Carries a drone's motor on the end of its arm. Datum: rotor axis at the arm's centre line; x outward, z up.

- Arm: tube 28 mm wide, 22 inside, top at z 20. Above z 13 it is cut open from x -39.5 to its end at x 18.5. M3 screws come through both sides at x -13.5, z 7.5 and x 13.5, z 0.5.
- Motor: 50 mm foot, four M4 threads 7 mm deep on a 36 mm circle, one pair along the arm; 24 mm centre bore, with a 15 mm shaft end turning 0.5 mm above the foot. The shaft has a 6 mm bore, open at the top, which lets rain through.
- End cap: two M2.5 screws at y ±8.4, z 9.
- Lamp and antenna leads run down the arm's middle to the cap. Behind the cap, also in the middle, a 10 mm lamp reaches 9.5 mm into the tube and a 9 mm antenna socket 8 mm.
- Loads: 74 N upward, 2.75 N m about the axis.
- Rain. 360 a year.

Motor, tube and end cap meet here at right angles, so the seat is milled from one block of 6061 in five set-ups and anodised.

A 50 mm disc, 10 mm thick, matches the motor's foot. Its top at z 23 lies 3 mm above the uncut arm. Countersunk M4 x 16 screws from below leave 6 mm in the motor's threads. A 23.9 mm ring centres the motor in its bore, and a 17 mm recess clears the turning shaft end.

Two cheeks reach down into the tube with 0.15 mm of play a side. They are 4.85 mm thick, enough for the M3 side threads and the M2.5 threads of the cap. The 12 mm channel between them passes the leads and the heads of the two screws on the arm's line, and clears the lamp by 1 mm a side.

Four pockets, 8 mm deep, lighten the disc. Each has a 2 mm drain beside the arm, as they would otherwise hold rain.

The 17 mm recess is also 8 mm deep. Without a way out, rain that comes down the hollow shaft would stand in it, 1.8 ml, just under the motor's lower bearing. A slot 3 mm wide and 8 mm deep therefore leads from the recess, through the ring, into one of the pockets, whose drain lets the rain out.

CAD program (FreeCAD, mm):

```python
"""Motor seat. The origin is where the rotor axis meets the arm's centre line."""

import math
import FreeCAD as App
import Part
from FreeCAD import Vector

MOTOR_R = 815.5                      # centre to each rotor axis
PITCH = {2.5: 0.45, 3: 0.5, 4: 0.7, 5: 0.8, 6: 1, 10: 1}
CLEAR = {2.5: 2.9, 3: 3.4, 4: 4.5, 5: 5.5}
ARM_W = 28
ARM_SIDE = 3
ARM_END = 834
CUTAWAY_Z = 13
SEAT_SCREWS = [(802, 7.5), (829, 0.5)]
SEAT_D, SEAT_BACK, SEAT_CHANNEL, SEAT_BOTTOM, SEAT_TOP = 50, 20, 12, -5, 23
MOTOR_PCD = 36                       # motor foot, 4 x M4
SEAT_PILOT = (23.9, 17, 1)           # centres the motor in its bearing bore
SEAT_SLOT = 3                        # width of the slot that drains the recess under the motor's shaft
SEAT_POCKET, SEAT_DRAIN, CHEEK_WINDOW = (11, 8), 2, (12, 4)       # diameter and depth; diameter and height of its centre
CAP_SCREW = (8.4, 9)
CAP_THREAD = 7
X, Y, Z = Vector(1, 0, 0), Vector(0, 1, 0), Vector(0, 0, 1)


def on_circle(diameter, start=0):
    angles = [math.radians(start + 90 * k) for k in range(4)]
    return [(diameter / 2 * math.cos(a), diameter / 2 * math.sin(a)) for a in angles]


def blind_thread(d, depth, origin, way):
    """The room of a tapped hole from its mouth: thread, 1.5 pitches of tap drill, and its point."""
    r, drilled = (d - PITCH[d]) / 2, depth + 1.5 * PITCH[d] + 0.1
    thread = Part.makeCylinder(d / 2, depth, origin, way)
    drill = Part.makeCylinder(r, drilled - depth, origin + way * depth, way)
    point = Part.makeCone(r, 0, r * math.tan(math.radians(20)), origin + way * drilled, way)
    return thread.multiFuse([drill, point])


def sunk_hole(d, depth, origin):
    """The room of an ISO 10642 screw, going up from its head."""
    r, head = CLEAR[d] / 2, 1.12 * d
    cone = Part.makeCone(head, r, head - r, origin)
    return cone.fuse(Part.makeCylinder(r, depth - (head - r), origin + Z * (head - r)))


SEAT_HALF = ARM_W / 2 - ARM_SIDE - 0.15
SEAT_FRONT = ARM_END - MOTOR_R
SEAT_POCKETS = on_circle(MOTOR_PCD, 45)
SEAT_DRAINS = [(x, math.copysign(ARM_W / 2 + SEAT_DRAIN, y)) for x, y in SEAT_POCKETS]       # beside the arm

seat = Part.makeCylinder(SEAT_D / 2, SEAT_TOP - CUTAWAY_Z, Vector(0, 0, CUTAWAY_Z))
solids = [Part.makeCylinder(SEAT_PILOT[0] / 2, SEAT_PILOT[2], Vector(0, 0, SEAT_TOP))]
for low in (SEAT_CHANNEL / 2, -SEAT_HALF):                 # cheeks inside the arm
    cheek = Part.makeBox(SEAT_BACK + SEAT_FRONT, SEAT_HALF - SEAT_CHANNEL / 2, CUTAWAY_Z - SEAT_BOTTOM,
                         Vector(-SEAT_BACK, low, SEAT_BOTTOM))
    back = [e for e in cheek.Edges
            if e.BoundBox.ZLength > 1 and abs(e.CenterOfMass.x + SEAT_BACK) < 0.01]
    solids.append(cheek.makeFillet(1, back))
seat = seat.multiFuse(solids).removeSplitter()

cuts = [Part.makeCylinder(SEAT_POCKET[0] / 2, SEAT_POCKET[1], Vector(x, y, SEAT_TOP - SEAT_POCKET[1]))
        for x, y in SEAT_POCKETS]
cuts.append(Part.makeCylinder(SEAT_PILOT[1] / 2, SEAT_POCKET[1] + SEAT_PILOT[2],
                              Vector(0, 0, SEAT_TOP - SEAT_POCKET[1])))
# from the recess, through the ring, into the first pocket
slot = Part.makeBox(MOTOR_PCD / 2, SEAT_SLOT, SEAT_POCKET[1] + SEAT_PILOT[2],
                    Vector(0, -SEAT_SLOT / 2, SEAT_TOP - SEAT_POCKET[1]))
cuts.append(slot.rotated(Vector(0, 0, 0), Z, 45))
for x, y in SEAT_DRAINS:
    cuts.append(Part.makeCylinder(SEAT_DRAIN / 2, SEAT_D, Vector(x, y, -SEAT_D / 2)))
cuts.append(Part.makeCylinder(CHEEK_WINDOW[0] / 2, SEAT_D, Vector(0, -SEAT_D / 2, CHEEK_WINDOW[1]), Y))
for x, y in on_circle(MOTOR_PCD):
    cuts.append(sunk_hole(4, SEAT_TOP - CUTAWAY_Z, Vector(x, y, CUTAWAY_Z)))
for x, z in SEAT_SCREWS:
    cuts.append(Part.makeCylinder(3 / 2, SEAT_D, Vector(x - MOTOR_R, -SEAT_D / 2, z), Y))
for side in (1, -1):
    cuts.append(blind_thread(2.5, CAP_THREAD, Vector(SEAT_FRONT, side * CAP_SCREW[0], CAP_SCREW[1]), -X))
for tool in cuts:
    seat = seat.cut(tool)

result = seat.removeSplitter()
Part.show(result)
```
